Please design the guide for the thumb button in a brake handle's end. Datum: the end face of the steel tube, depths measured inward.

- Tube: 22 mm outside, bored 19 mm for 21 mm, with 0.3 mm chamfers on both edges of its mouth.
- Button: a zinc-plated steel cup of 16.5 mm diameter. Its rim sits 8.8 mm deep at rest and must be stopped at 16.8 mm.
- Spring: 13 mm outside diameter, inside the button. It presses on this part with 17 to 24 N.
- A 4 mm rod passes through the middle and wanders slightly.
- A rubber grip covers the tube's end with a 5 mm wall that has an 18 mm hole.

A thumb may press 100 N at the end of the stroke. Rain gets in round the button and must get out again. -30 to 60 °C, no greasing in service. 50,000 a year; it drops in by hand.

A steel button sliding in a steel tube would rust and stick, so the guide is acetal, which needs no grease and doesn't corrode. Injection moulding gives it in one shot.

It is a cup with a flange. The 21.4 mm flange, 1.2 mm thick, lies on the tube's end and carries spring and thumb, and the grip's end wall covers it. The cup's floor is the button's stop, 16.8 mm deep.

The bore is 16.8 mm at the floor and opens to 17.1 mm with half a degree of draft, so the button has 0.3 to 0.6 mm of play. The outside tapers the same way, which keeps the side wall near 0.9 mm.

A 5.5 mm hole gives the rod room to wander. Four 1.5 mm drain holes lie on a 7.3 mm radius, just outside the spring, so it can't close them. The cup ends 3 mm short of the tube's bored shoulder, where the water runs on.

CAD program (CadQuery, mm):

```python
"""Spring seat. A cup that lines the tube's end and guides the button, with drain holes in its floor.
z runs outward from the inside of the floor; the tube's end face, the brief's datum, lies at z = 16.8."""

from math import radians, tan
import cadquery as cq

STROKE = 8  # the button's travel, from 8.8 to 16.8 mm deep
SEAT_D, SEAT_BORE, SEAT_WALL, SEAT_DRAFT = 18.9, 16.8, 1.2, 0.5  # the wall is that of floor and flange
SEAT_FLANGE, SEAT_HOLE, DRAINS, DRAIN_D, DRAIN_R = 21.4, 5.5, 4, 1.5, 7.3
BUTTON_GUIDED = 10
SEAT_DEPTH = BUTTON_GUIDED + STROKE  # the button's rim meets the floor at the end of the stroke

lean, under_flange = SEAT_DEPTH * tan(radians(SEAT_DRAFT)), SEAT_DEPTH - SEAT_WALL
seat = (
    cq.Workplane("XZ")
    .polyline([
        (SEAT_HOLE / 2, -SEAT_WALL), (SEAT_D / 2 - lean, -SEAT_WALL), (SEAT_D / 2, under_flange), (SEAT_FLANGE / 2, under_flange),
        (SEAT_FLANGE / 2, SEAT_DEPTH), (SEAT_BORE / 2 + lean, SEAT_DEPTH), (SEAT_BORE / 2, 0), (SEAT_HOLE / 2, 0),
    ])
    .close()
    .revolve(360, (0, 0, 0), (0, 1, 0))
    .edges("%CIRCLE")
    .filter(lambda e: round(2 * e.radius(), 3) in (SEAT_BORE, SEAT_D))
    .fillet(SEAT_WALL / 4)
)
drains = cq.Workplane("XY").polarArray(DRAIN_R, 0, 360, DRAINS).circle(DRAIN_D / 2).extrude(-SEAT_WALL)

result = seat.cut(drains)
```
